A hand lever on a server's drive tray turns 65 degrees on this pin. Measured either way from mid-height, the tray's plastic lugs lie from 5.2 to 9.8 mm with 2.6 mm bores, and the lever's zinc cheeks from 10.1 to 13.45 mm with reamed 2.5 mm holes; a spring coil of 3.5 mm inner diameter sits between the lugs. The pin goes in from one end after lever and spring are in place, must stay there and not stand out of the cheeks, and carries 60 N, at worst all through one cheek; 500,000 are used a year.

If one cheek takes the whole 60 N, the pin bends over the 4.3 mm from the middle of the lug to the middle of the cheek. On a 2.45 mm shank that is 60 × 4.3 / 1.44 = 180 MPa, which hardened 23MnB4 carries with ease.

The shank is 0.05 mm under the reamed holes, so it slides through the first cheek and turns freely in the lugs. Only the last 3 mm are knurled, to 2.6 mm, and bite into the cheek on the side where the pin goes in. So the pin turns with the lever, and no clip or second head is needed.

At 26.8 mm long it ends just inside both cheeks. Chamfers of 0.25 mm lead it in. Cold heading, knurling, hardening and zinc plating suit such a plain shape.

The model, in CadQuery:

```python
"""Pivot pin, upright: z = 0 is its plain lower end, 13.4 below mid-height. Its knurled end bites into the upper cheek; the knurl is drawn plain"""

import cadquery as cq

PIN_D = 2.5
PIN_L = 26.8
PIN_DIMPLE = 0.4
PIN_SHANK = PIN_D - 0.05
KNURL_D = PIN_D + 0.1
KNURL_L = 3
PIN_CHAMFER = 0.25


def pin_profile():
    shank, knurl, c = PIN_SHANK / 2, KNURL_D / 2, PIN_CHAMFER
    return [(0, 0), (shank - c, 0), (shank, c), (shank, PIN_L - KNURL_L - c), (knurl, PIN_L - KNURL_L), (knurl, PIN_L - c),
            (knurl - c, PIN_L), (PIN_DIMPLE, PIN_L), (0, PIN_L - c)]


pin = (
    cq.Workplane("XZ")
    .polyline(pin_profile())
    .close()
    .revolve(360, (0, 0, 0), (0, 1, 0))
)

result = pin
```
